This double gear takes the motor's speed down and passes it on, inside the wheel arm of a robot vacuum. Heights are from the motor's face, distances from this gear's own axis.

- It turns on a fixed 2 mm steel pin, between faces at 2.45 and 14.75 mm.
- Driver: acetal pinion, 12 teeth, module 0.6, shift +0.3, 18 mm away, 2.4 to 6.0 mm high.
- On the opposite side, 18 mm away, turns an acetal double gear. Its 48 teeth (module 0.6, shift -0.3) run from 11.1 to 14.6 mm and are to be driven at a quarter of this gear's speed. Its own 12-tooth pinion, 8.7 mm across, fills 6.1 to 11.1 mm.
- Torque: 9.4 mN m steady, 24.4 mN m at the current limit, at about 1,500 rpm.

Greased and closed in. Yearly need: 100,000, two per machine.

Both neighbours are acetal, so this gear is nylon, PA6: unlike plastics wear less on each other. It is moulded in one piece with both sets of teeth in the same mould half, which keeps them true to each other.

The distances fix 48 teeth for the wheel and 12 for the pinion. The wheel runs from 2.6 to 5.6 mm, 0.5 mm under the neighbour's pinion, which it overlaps. A 9.2 mm hub links the two and stops at 10.6 mm, because the neighbour's large wheel passes just above. The pinion ends at 14.6 mm, which leaves 0.3 mm of end play in all.

At the limit the pinion's teeth carry 24.4/3.6 = 6.8 N. With a form factor of 0.3 that is 6.8/(3.5 × 0.6 × 0.3) = 11 MPa.

The wheel's web is thinned to 1.6 mm so that it cools evenly and stays round. The bore is 2.1 mm, free on the pin.

CAD program (CadQuery, mm):

```python
"""First gear."""

import math
import cadquery as cq

DRAFT = 0.6
PIN_RUN = 2.1
WHEEL_M, WHEEL_TEETH = 0.6, (12, 48)  # three such stages: 64 to 1
CASE_H = 15.2


def gear(module, teeth, z0, z1):
    """Involute teeth, 20 degrees, the first on +x. Pinions are shifted out and wheels in."""
    shift, backlash, angle = 0.3 if teeth < 17 else -0.3, 0.07, math.radians(20)
    pitch = module * teeth / 2
    addendum, dedendum = (0.95, 1.3) if teeth < 17 else (1.05, 1.2)
    base, tip, root = pitch * math.cos(angle), pitch + module * (addendum + shift), pitch - module * (dedendum - shift)
    middle = (base + tip) / 2

    def involute(a):
        return math.tan(a) - a

    def half(r):
        thickness = (math.pi / 2 + 2 * shift * math.tan(angle) - backlash) / teeth
        return thickness + involute(angle) - involute(math.acos(min(base / r, 1)))

    def at(r, side, k):
        a = k * math.tau / teeth + side * half(r)
        return (r * math.cos(a), r * math.sin(a))

    profile = cq.Workplane("XY", origin=(0, 0, z0)).moveTo(*at(root, -1, 0))
    for k in range(teeth):
        if k:
            profile = profile.lineTo(*at(root, -1, k))
        profile = (
            profile.lineTo(*at(base, -1, k))
            .threePointArc(at(middle, -1, k), at(tip, -1, k))
            .lineTo(*at(tip, 1, k))
            .threePointArc(at(middle, 1, k), at(base, 1, k))
            .lineTo(*at(root, 1, k))
        )
    return profile.close().extrude(z1 - z0)


def web_pocket(outer_d, hub_d, z0, z1, draft=10):
    """A ring that narrows from z0 toward z1."""
    run = abs(z1 - z0) * math.tan(math.radians(draft))
    return (
        cq.Workplane("XZ")
        .polyline([(hub_d / 2, z0), (outer_d / 2, z0), (outer_d / 2 - run, z1), (hub_d / 2 + run, z1)])
        .close()
        .revolve(360, (0, 0, 0), (0, 1, 0))
    )


def gear_wheel(module, teeth, z0, z1, hub_d):
    """A toothed rim on a thinner web."""
    web_d = module * teeth - 6
    return (
        gear(module, teeth, z0, z1)
        .cut(web_pocket(web_d, hub_d, z0, z0 + 0.7))
        .cut(web_pocket(web_d, hub_d, z1, z1 - 0.7))
    )


first, second = (2.6, 5.6), (11.1, 14.6)  # where the two stages run

post = (
    cq.Workplane("XY", origin=(0, 0, first[1]))
    .circle(9.2 / 2)
    .extrude(second[0] - 0.5 - first[1], taper=DRAFT)
)
bore = cq.Workplane("XY").circle(PIN_RUN / 2).extrude(CASE_H)

result = (
    gear_wheel(WHEEL_M, WHEEL_TEETH[1], *first, 9.2)
    .union(post)
    .union(gear(WHEEL_M, WHEEL_TEETH[0], second[0] - 0.5, second[1]))
    .cut(bore)
)
```
